A steel pan full of food is lifted off a cooker by one handle, and rental users will drop it, bang it and hang it up by its end. Measure from the pan's axis and the underside of its base. The handle joins a steel bracket whose flat outer face is centred 161 mm out and 47 mm up, with the face tilted so that it looks 16.5 degrees downward.

The cooker's deck lies level with the pan's base out to 200 mm, and knuckles must clear it. The closed lid's edge reaches 165 mm out and comes down to 64 mm up, and the handle must pass under it. The end may reach at most 380 mm out. Pan and food weigh up to 4.2 kg, and tossing doubles the force. The pan gets hot, goes through a dishwasher, and 2,000 are made each year.

A plastic grip would be the first thing to break in rental use, so the handle is solid 304, drop forged. Stainless steel conducts heat poorly, and the slim neck slows what comes from the pan.

The neck starts about 15 × 14 mm at the bracket, and passes under the lid's edge with about 8 mm to spare. The handle then rises to 76 mm above the pan's base, which leaves about 70 mm under the grip for the knuckles. There it widens to an oval of 28 to 30 × 12 to 13 mm, which resists turning in the hand when the pan is tipped. It ends 341 mm from the pan's axis.

The load of 4.2 kg is 41 N. At 198 mm from the axis, where the section is 19 × 13 mm, it gives 8.1 N m and about 26 MPa, or 52 MPa when tossed. The neck is stressed more: 170 mm from the axis it climbs at about 36 degrees, and is only about 11.3 mm thick square to its run. There 7.0 N m gives about 36 MPa, or 72 MPa when tossed, about a third of the 205 MPa at which annealed 304 may yield.

A tapered eye, 27 mm long and 13 mm at its widest, takes a hook. The eye and the root face are milled after forging, so the root sits flat on the bracket for welding. The bracket's face is 18 mm high and the root, cut aslant, about 17.5 mm, so the neck starts low enough to centre the root there. With the neck's first two sections 2 mm higher, the root's top would stand about 2 mm over the face's upper edge. The surface is polished.

The model, in CadQuery:

```python
"""Handle. The origin is on the pan's axis, 175 mm below the underside of its base; the handle runs out toward -y."""

import math
import cadquery as cq

DECK_Z = 175
PAN_FLOOR_R = 126
PAN_TOP_R = 148
PAN_H = 76
PAN_LEAN = math.atan2(PAN_TOP_R - PAN_FLOOR_R, PAN_H)
RIVET_Z = 229
RIVET_ANGLE = 12.5
FORK_T = 4
FORK_OUT = 20
GRIP = [(-152, 219, 14, 13), (-163, 223, 15, 14), (-178, 234, 16, 14), (-198, 243, 19, 13), (-225, 248, 25, 13), (-260, 250, 28, 13), (-295, 251, 28, 12), (-320, 251, 25, 11), (-333, 251, 19, 9), (-339, 251, 11, 6), (-341, 251, 5, 3)]  # y, z, width, height; the first two centre the root on the bracket's face
EYE = ((-309, 6.5), (-326, 3.5))  # the hanging eye's two arcs: y, radius


def polar(r, angle):
    return r * math.cos(math.radians(angle)), r * math.sin(math.radians(angle))


def pan_radius(z):
    return PAN_FLOOR_R + (z - DECK_Z) * math.tan(PAN_LEAN)


FORK = cq.Plane(
    origin=(0, -polar(pan_radius(RIVET_Z), RIVET_ANGLE)[0], RIVET_Z),
    xDir=(1, 0, 0),
    normal=(0, -math.sin(PAN_LEAN), polar(math.cos(PAN_LEAN), RIVET_ANGLE)[0]),
)


def eye_outline(z):
    (y0, r0), (y1, r1) = EYE
    lean = math.degrees(math.asin((r0 - r1) / (y0 - y1)))
    big, small = polar(r0, -lean), polar(r1, -lean)
    return (
        cq.Workplane("XY", origin=(0, 0, z))
        .moveTo(big[0], y0 + big[1])
        .threePointArc((0, y0 + r0), (-big[0], y0 + big[1]))
        .lineTo(-small[0], y1 + small[1])
        .threePointArc((0, y1 - r1), (small[0], y1 + small[1]))
        .close()
    )


def grip_body(rows=GRIP):
    sections = [
        cq.Wire.makeEllipse(width / 2, height / 2, cq.Vector(0, y, z), cq.Vector(0, -1, 0), cq.Vector(1, 0, 0))
        for y, z, width, height in rows
    ]
    return cq.Workplane(obj=cq.Solid.makeLoft(sections))


GRIP_ROOT = cq.Plane(
    origin=FORK.toWorldCoords((0, -FORK_OUT - FORK_T, 0)),
    xDir=(1, 0, 0),
    normal=FORK.yDir * -1,
)

handle = (
    grip_body()
    .cut(cq.Workplane(GRIP_ROOT).rect(60, 60).extrude(-40))
    .cut(eye_outline(GRIP[-1][1]).extrude(10, both=True))
)

result = handle
```
